Design the body of a hand vise that sits on a scanner's turntable. It lands at z = 0 on a 75 mm round face with two 4 mm pins, 7.5 mm proud at radius 29 (120°, 240°), three magnets at radius 32 (60°, 180°, 300°) and a latch nose 13.5 × 2.85 mm outside y −34.3, which moves 2 mm inwards to let go. It carries matching 6 × 3 mm magnets and a 3.03 mm press-in catch stud at y −27. A jaw slide travels along x between −20 and 46. It has a 12.6 mm nut rib in the middle, set back 5.5 mm from its front, and two 7.75 mm keys, 36.9 mm over their outsides, joined underneath by a bridge up to z 2.65; the jaw bolts on top. An M8 screw at z 5 drives it and pushes a 7 mm bush outwards, beyond x 49.5, with 230 N. Two posts with M4 stems stand at x −27.9, y ±5.5. It must be light and not glare at the cameras. 300 a year.

The slide needs to be guided, held down and kept from twisting within a flat body. Three slots right through, 8, 13 and 8 mm wide, leave two 4 mm bars. Bridge below and jaw above trap the slide on them, and the keys run on the slots' outer walls, 37 mm apart, with 0.05 mm a side. Underneath, the bars are cut back to z 2.7 for the bridge.

I mill it from 6061 plate in three set-ups, 10.5 mm thick (11.5 mm in the tail), and anodise it black against glare. A tail 44 mm wide reaches x 53.5 and gives the screw its 4 mm end wall. Between the bars, 17 mm apart, 230 N bends that wall with 230 × 17 / 4 = 1 N m: roughly 100 MPa beside the bush, against a yield of 276.

Below, one pin gets a round hole and the other a slot. Two spare M4 holes sit at y ±17.

The model, in build123d:

```python
"""Vise body."""

import math
from build123d import *

EDGE_BREAK = 0.3
DOWEL_SLIP = 4.03
DOWEL_SLOT = 5  # the second dowel of a pair stands in a slot, so that the two pitches needn't agree
CUTTER_S = 1.7
CUTTER_L = 5
STACK_D = 75
FACE_R, MAGNET_R = 29, 32  # dowels; magnets
MAGNET_ANGLES, FACE_DOWEL_ANGLES = [60, 180, 300], [120, 240]
MAGNET_D, MAGNET_H, MAGNET_PLAY = 6, 3, 0.1  # all north up; about 9 N a pair
MAGNET_SINK = 0.05  # below the seating face: while its epoxy cures, each magnet clings to a shim on a steel plate that lies on this face
MAGNET_BED = 0.2  # epoxy under the magnet, which takes up the scatter of its height and of the pocket
MAGNET_POCKET = MAGNET_SINK + MAGNET_H + MAGNET_BED
FACE_DOWEL_DEPTH = 8
BUTTON_W = 13.5
BUTTON_PLAY = 0.1
SLOT_W = BUTTON_W + 2 * BUTTON_PLAY
NOTCH_Y, NOTCH_H, NOTCH_CORNER = -30.6, 3, 0.76
STUD_Y = -27
STUD_SHANK_D = 3
STUD_HOLE_L = 6.5
VISE_T, VISE_CHAMFER = 10.5, 1
TAIL_L, TAIL_W, TAIL_DROP, TAIL_CORNER = 53.5, 44, 1, 2
TAIL_CLEAR = 0.6  # between the tail's step and the rim of the face that the vise lands on
SLOT_REAR = 49.5
SLOT_FRONT, MID_SLOT_FRONT = -22, -16.5  # the work stands ahead of the middle slot
MID_SLOT_W, BAR_W, SIDE_SLOT_W = 13, 4, 8
SLOTS_W = MID_SLOT_W + 2 * BAR_W + 2 * SIDE_SLOT_W
SIDE_SLOT_Y = (SLOTS_W - SIDE_SLOT_W) / 2
BAR_Z = 2.7  # the slide's bridge passes under the bars
VISE_TRAVEL = 35  # from the grip on a 13.5 mm journal to wide open
SLIDE_REAR = 11
SCREW_Z = 5
BUSH_D = 7
POST_D = 8
SAMPLE_X = -18.7
JOURNAL_D = 13.5
FIXED_POST_Y = 5.5
FIXED_POST_X = SAMPLE_X - math.sqrt(((JOURNAL_D + POST_D) / 2) ** 2 - FIXED_POST_Y**2)
FIXED_POSTS = [(FIXED_POST_X, -FIXED_POST_Y), (FIXED_POST_X, FIXED_POST_Y)]
SPARE_HOLES = [(FIXED_POST_X, -17), (FIXED_POST_X, 17)]  # M4, for the user's own jaws
DOWN = (Align.CENTER, Align.CENTER, Align.MAX)
CUT = Mode.SUBTRACT


def polar(radius, angles):
    return [(radius * math.cos(math.radians(a)), radius * math.sin(math.radians(a))) for a in angles]


def above(points, z=0):
    """Places on a face that looks up."""
    return [Pos(x, y, z) for x, y in points]


def below(points, z=0):
    """Places on a face that looks down."""
    return [Location((x, y, z), (180, 0, 0)) for x, y in points]


def facing(origin, direction):
    """A place on a face that looks along direction."""
    return Location(Plane(origin, z_dir=direction))


def window(x0, x1, y0, y1, radius=0):
    """A rectangle between these edges, with round corners."""
    with BuildSketch(mode=Mode.PRIVATE) as sketch:
        with Locations(((x0 + x1) / 2, (y0 + y1) / 2)):
            Rectangle(x1 - x0, y1 - y0)
        if radius:
            fillet(sketch.vertices(), radius)
    return sketch.sketch


def pad(sketch, z0, z1, mode=Mode.ADD):
    """Extrudes the sketch from z0 to z1."""
    extrude(Pos(0, 0, z0) * sketch, z1 - z0, dir=(0, 0, 1), mode=mode)


def drilled(d, depth):
    Cylinder(d / 2, depth, align=DOWN, mode=CUT)


def bored(d, depth, lead_in=EDGE_BREAK):
    """A fitting hole with a chamfered mouth."""
    drilled(d, depth)
    Cone(d / 2, d / 2 + lead_in, lead_in, align=DOWN, mode=CUT)


def dowel_slot(lead_in=0):
    with BuildSketch(mode=Mode.PRIVATE) as slot:
        SlotOverall(DOWEL_SLOT + 2 * lead_in, DOWEL_SLIP + 2 * lead_in, rotation=90)
    return slot.sketch


def slotted(place, depth):
    """A dowel's slot along the place's y, with a chamfered mouth."""
    extrude(place * dowel_slot(), -depth, mode=CUT)
    loft([place * dowel_slot(EDGE_BREAK), place * Pos(0, 0, -EDGE_BREAK) * dowel_slot()], mode=CUT)


def dowel_seats(places, depth):
    """For two dowels that lie along y: a round hole and a slot, with chamfered mouths."""
    with Locations(places[0]):
        bored(DOWEL_SLIP, depth)
    slotted(places[1], depth)


MAGNETS = polar(MAGNET_R, MAGNET_ANGLES)
FACE_DOWELS = polar(FACE_R, FACE_DOWEL_ANGLES)


def open_slot(end):
    """The width of the latch's nose with its play, from y = end out through the rim."""
    return window(-SLOT_W / 2, SLOT_W / 2, -STACK_D / 2 - 6, end, CUTTER_S)


def standing_face():
    """The vise's underside: the notch for the latch's nose, its stud, three magnets and the seats of two dowels."""
    with BuildPart(mode=Mode.PRIVATE) as notch:
        pad(open_slot(NOTCH_Y), 0, NOTCH_H)
        fillet(notch.edges().group_by(Axis.Z)[-1], NOTCH_CORNER)
    add(notch.part, mode=CUT)
    with Locations(*below([(0, STUD_Y)])):
        drilled(STUD_SHANK_D, STUD_HOLE_L)
    with Locations(*below(MAGNETS)):
        drilled(MAGNET_D + MAGNET_PLAY, MAGNET_POCKET)
    dowel_seats(below(FACE_DOWELS), FACE_DOWEL_DEPTH)


def vise_outline():
    with BuildSketch(mode=Mode.PRIVATE) as sketch:
        Circle(STACK_D / 2)
        Rectangle(TAIL_L, TAIL_W, align=(Align.MIN, Align.CENTER))
        fillet([v for v in sketch.vertices() if abs(abs(v.Y) - TAIL_W / 2) < 0.01 and v.X < TAIL_L - 1], CUTTER_L)
        fillet(sketch.vertices().group_by(Axis.X)[-1], TAIL_CORNER)
    return sketch.sketch


def vise_slots():
    sides = [window(SLOT_FRONT, SLOT_REAR, y - SIDE_SLOT_W / 2, y + SIDE_SLOT_W / 2, CUTTER_S) for y in (-SIDE_SLOT_Y, SIDE_SLOT_Y)]
    return [window(MID_SLOT_FRONT, SLOT_REAR, -MID_SLOT_W / 2, MID_SLOT_W / 2, CUTTER_S), *sides]


def bridge_room():
    """Its rear end stops the slide when the vise is wide open."""
    return window(SLOT_FRONT, SLIDE_REAR + VISE_TRAVEL, -SLOTS_W / 2, SLOTS_W / 2, CUTTER_S)


with BuildPart() as body:
    pad(vise_outline(), -TAIL_DROP, VISE_T)
    chamfer(body.edges().group_by(Axis.Z)[-1], VISE_CHAMFER)
    chamfer(body.edges().group_by(Axis.Z)[0], TAIL_DROP - EDGE_BREAK)
    drilled(STACK_D + 2 * TAIL_CLEAR, TAIL_DROP)
    for slot in vise_slots():
        pad(slot, -TAIL_DROP, VISE_T, CUT)
    pad(bridge_room(), -TAIL_DROP, BAR_Z, CUT)
    standing_face()
    with Locations(*above(FIXED_POSTS + SPARE_HOLES, VISE_T)):
        drilled(4, VISE_T)
    with Locations(facing((TAIL_L, 0, SCREW_Z), (1, 0, 0))):
        bored(BUSH_D, TAIL_L - SLOT_REAR)

result = body.part
```
